A service window in the top of our wafer aligner needs a lid. It hides a valve and comes off when the valve is changed. Wafers pass above it, their backs only 4 mm over the surface, so nothing may stand proud.

Sizes in mm, from the pocket's centre, x right, y rear:

- Pocket: 47 in x, 71.5 in y, 6 deep, corners rounded 3.2. Its floor is open except for a ledge along the right side, 3.5 wide.
- Support on the left: the top of a wall, level with the ledge, x -21.5 to -7.5, y -31.5 to 30.5. It has M2.5 threads at (-14.5,23.7) and (-14.5,-23.7).
- Valve: its top lies 5 below the ledge.

The lid carries no load but the hand that wipes it. It works in clean air at 18 to 28 °C. We build 150 units a year with one lid each.

The lid has to lie flush, so it is as thick as the pocket is deep, 6. Its two M2.5 screws sit in counterbores 3 deep. Their heads are 2.5 high and stay below the surface, with 3 of material under them.

Both screws are on the left, where the wall is. The right side simply rests on the ledge, with 2.25 of overlap, so two screws are enough to hold the lid.

At 44.5 × 69 the lid leaves a gap of 1.25 along each side. The screws alone place it, and small errors in the wall's position do not make it bind in the pocket. The corners are cut by 1.5, and the front edge has a 2 mm bevel.

It is milled from black acetal sheet. The load is only a wiping hand, so plastic is stiff enough at this thickness, and its colour goes right through, with no coating to wear off beneath the wafer.

The model, in OpenSCAD:

```openscad
// Pocket cover.

$fn = 96;

CLEAR = 2.9;  // M2.5
WINDOW_AT = [-8.5, -96.5];
COVER_W = 44.5;
COVER_L = 69;
COVER_CORNER = 1.5;
COVER_CHAMFER = 2;
COVER_CBORE = 5.5;
COVER_SCREW_X = -23;
COVER_SCREW_PITCH = 47.4;
COVER_T = 6;
COVER_SEAT = 3;

eps = 0.01;

module outline() {
    hull() {
        square([COVER_W - 2 * COVER_CORNER, COVER_L], center = true);
        square([COVER_W, COVER_L - 2 * COVER_CORNER], center = true);
    }
}

module counterbore_hole() {
    translate([0, 0, -COVER_T - eps])
        cylinder(d = CLEAR, h = COVER_T + 2 * eps);
    translate([0, 0, -COVER_SEAT])
        cylinder(d = COVER_CBORE, h = COVER_SEAT + eps);
}

module cover() {
    difference() {
        translate([0, 0, -COVER_T])
            linear_extrude(COVER_T)
                outline();

        // bevel along the front
        rotate([90, 0, 90])
            linear_extrude(COVER_W + 2 * eps, center = true)
                polygon([
                    [-COVER_L / 2 - eps, -COVER_CHAMFER - eps],
                    [COVER_CHAMFER - COVER_L / 2 + eps, eps],
                    [-COVER_L / 2 - eps, eps]
                ]);

        for (side = [-1, 1])
            translate([COVER_SCREW_X - WINDOW_AT[0], side * COVER_SCREW_PITCH / 2, 0])
                counterbore_hole();
    }
}

cover();
```
